Our wall-mounted lighting panelboard takes all its conduit from above, through a separate upper end wall. We need 3,000 of these walls a year, one per panel.

- Datum: outer face, middle of the width, box's front plane; x right, y back.
- It closes a folded steel box. The sides' inner faces stand at x = ±252.5 mm, the back's at y = 144.5 mm.
- The box's front flanges, 1.5 mm thick, end at x = ±235 mm. The wall continues this frame between them, 19 mm high.
- Branch conduit: up to 18 runs of 3/4 in EMT in 28 mm holes. Their connectors are 33.6 mm across.
- Feeder: a 76 mm hole at x = -13, y = 78 mm, which can be enlarged to 91 mm.
- Later feeder: one place for 50, 76 or 105 mm.
- Deliver the 76 mm hole, four 28 mm holes and one 22 mm hole open. The installer knocks out others by hand; unused ones stay shut.
- Dry indoor use, UL 50.

The conduit holes decide this wall. Twenty places of 28 mm and one of 22 mm lie at 35 mm pitch, which leaves 35 - 33.6 = 1.4 mm between connectors and two places more than the 18 runs need.

The shut knockouts are sunk 0.8 mm into the 1.5 mm sheet, which leaves 0.7 mm where disc and sheet overlap. Uncut all round, a 28 mm disc would hold by 0.7 x 3.14 x 28 = 62 mm2 of steel, which at about 220 MPa in shear takes some 14 kN, and the larger rings would take more: too much to open by hand. So each disc and ring is cut right through except for ties, 2 mm wide and 0.7 mm high. A disc has two, opposite each other. These are 2 x 2 x 0.7 = 2.8 mm2, or about 0.6 kN; a blow between them tips the disc, which then twists off with pliers. A ring has four, because a conduit may sit in it and would rock on two. These are 5.6 mm2, or about 1.2 kN together, and blows beside them free them one by one. At the later feeder's place, rings of 105, 76 and 50 mm step in and out by turns, so that each has its own sheared edge.

The wall is a tray of galvanised steel with four flanges, 19 mm high; three of them are spot welded inside the box. The front flange stops at x = ±234.5 mm, 0.5 mm short of the box's own flanges, and completes the front frame.

A turret punches the small holes and shears the single knockouts. One press stroke then wipes down all four flanges, shears the nested rings and opens the feeder's hole. The shearing punches are notched at the ties and cut through elsewhere.

The model, in build123d:

```python
"""Top wall. The end wall with knockouts, of which six have been opened. The others are cut through but for narrow ties and stay shut; rings inside each other step in and out by turns."""

from math import atan2, copysign, cos, degrees, dist, radians, sin, tan
from build123d import *

LEFT, RIGHT = SIDES = (-1, 1)
CORNER_GAP = 0.5  # between sheet edges that meet
BOX_W = 508
BOX_D = 146
BOX_T, BOX_FLANGE = 1.5, 19
BACK_Y = BOX_D - BOX_T
END_FLANGE_X = BOX_W / 2 - BOX_FLANGE - CORNER_GAP
KO_1_2, KO_3_4, KO_1_1_2 = 22, 28, 50
KO_2_1_2, KO_3, KO_3_1_2 = 76, 91, 105
KO_STEP = 0.8  # as sheared, without being pressed back flush
KO_CUT, KO_TIE_W = 0.1, 2  # the cut round each knockout, and the ties that bridge it
KO_PITCH, KO_Y = 35, 78
KO_FIELDS = [(-230, 5), (65, 2)]  # first x, columns
KO_ROWS = [KO_Y + KO_PITCH * k for k in (-1, 0, 1)]
KO_COLUMNS = [x + KO_PITCH * k for x, columns in KO_FIELDS for k in range(columns)]
FEEDER_X, SPARE_FEEDER_X = -13, 184
SMALL_FITTING_AT, LARGE_FITTING_AT, OPEN_KO_AT, EMT_FITTING_AT = [(KO_COLUMNS[k], KO_ROWS[2]) for k in (0, 1, 4, 5)]
KO_PLUG_AT = (KO_COLUMNS[5], KO_Y)
BELOW = (Align.CENTER, Align.CENTER, Align.MAX)


def polar(radius, angle, about=(0, 0)):
    return about[0] + radius * cos(radians(angle)), about[1] + radius * sin(radians(angle))


def bearing(a, b):
    return degrees(atan2(b[1] - a[1], b[0] - a[0]))


def folds(corners, t, r):
    """A strip's path along the corners of its middle line: start, heading, and moves, each a flat's length or a bend's (angle, inner radius)."""
    headings = [bearing(a, b) for a, b in zip(corners, corners[1:])]
    angles = [(b - a + 180) % 360 - 180 for a, b in zip(headings, headings[1:])]
    setbacks = [0, *((r + t / 2) * tan(radians(abs(angle) / 2)) for angle in angles), 0]
    moves = []
    for k, (a, b) in enumerate(zip(corners, corners[1:])):
        moves += [dist(a, b) - setbacks[k] - setbacks[k + 1], *((angle, r) for angle in angles[k:k + 1])]
    return corners[0], headings[0], moves


def strip(path, t):
    """The section of sheet t thick that is bent along a path."""
    at, heading, moves = path

    def edges(point, way):
        return [polar(t / 2, way + 90 * side, point) for side in SIDES]

    with BuildSketch() as section:
        with BuildLine():
            Line(*edges(at, heading))
            for move in moves:
                if isinstance(move, tuple):
                    angle, radius, inward = move[0], move[1] + t / 2, copysign(90, move[0])
                    centre = polar(radius, heading + inward, at)
                    ways = [heading, heading + angle / 2, heading + angle]
                    for points in zip(*(edges(polar(radius, way - inward, centre), way) for way in ways)):
                        ThreePointArc(*points)
                    at, heading = polar(radius, ways[2] - inward, centre), ways[2]
                else:
                    end = polar(move, heading, at)
                    for points in zip(edges(at, heading), edges(end, heading)):
                        Line(*points)
                    at = end
            Line(*edges(at, heading))
        make_face()
    face = section.face()
    return face if face.normal_at().Z > 0 else -face


def make_bottom_wall():
    """A blank end wall: a tray whose flanges are spot welded inside the back and sides"""
    half, bend, z = BOX_W / 2 - BOX_T, 2 * BOX_T, -BOX_T / 2
    x, front, back = half - BOX_T / 2, BOX_T / 2, BACK_Y - BOX_T / 2
    with BuildPart() as wall:
        with BuildSketch(Plane.XZ.offset(-bend)):
            add(strip(folds([(-x, -BOX_FLANGE), (-x, z), (x, z), (x, -BOX_FLANGE)], BOX_T, BOX_T), BOX_T))
        extrude(amount=2 * bend - BACK_Y)
        for y, reach in ((front, END_FLANGE_X), (back, half - bend)):
            with BuildSketch(Plane.YZ):
                add(strip(folds([(y, -BOX_FLANGE), (y, z), (BACK_Y / 2, z)], BOX_T, BOX_T), BOX_T))
            extrude(amount=reach, both=True)
    return wall.part


TOP_HOLES = {SMALL_FITTING_AT: KO_1_2, LARGE_FITTING_AT: KO_3_4, OPEN_KO_AT: KO_3_4, EMT_FITTING_AT: KO_3_4, KO_PLUG_AT: KO_3_4}
OPEN_KNOCKOUTS = [*TOP_HOLES.items(), ((FEEDER_X, KO_Y), KO_2_1_2)]
SHUT_KNOCKOUTS = [*[((x, y), [KO_3_4]) for x in KO_COLUMNS for y in KO_ROWS if (x, y) not in TOP_HOLES],
                  ((FEEDER_X, KO_Y), [KO_3]), ((SPARE_FEEDER_X, KO_Y), [KO_3_1_2, KO_2_1_2, KO_1_1_2])]

with BuildPart() as wall:
    add(make_bottom_wall())
    for (x, y), rings in SHUT_KNOCKOUTS:
        for k, d in enumerate(rings):
            with Locations((x, y, 0 if k % 2 else -KO_STEP)):
                Cylinder(d / 2, 4 * BOX_T, mode=Mode.SUBTRACT)
                Cylinder(d / 2 - KO_CUT, BOX_T, align=BELOW)
            with Locations((x, y, -KO_STEP)), PolarLocations(d / 2, 4 if d > KO_1_1_2 else 2, 45 * k):  # four ties for a ring that may hold a conduit
                Box(KO_TIE_W, KO_TIE_W, BOX_T - KO_STEP, align=BELOW)
    for at, d in OPEN_KNOCKOUTS:
        with Locations(at):
            Hole(d / 2, BOX_T + KO_STEP)

result = wall.part
```
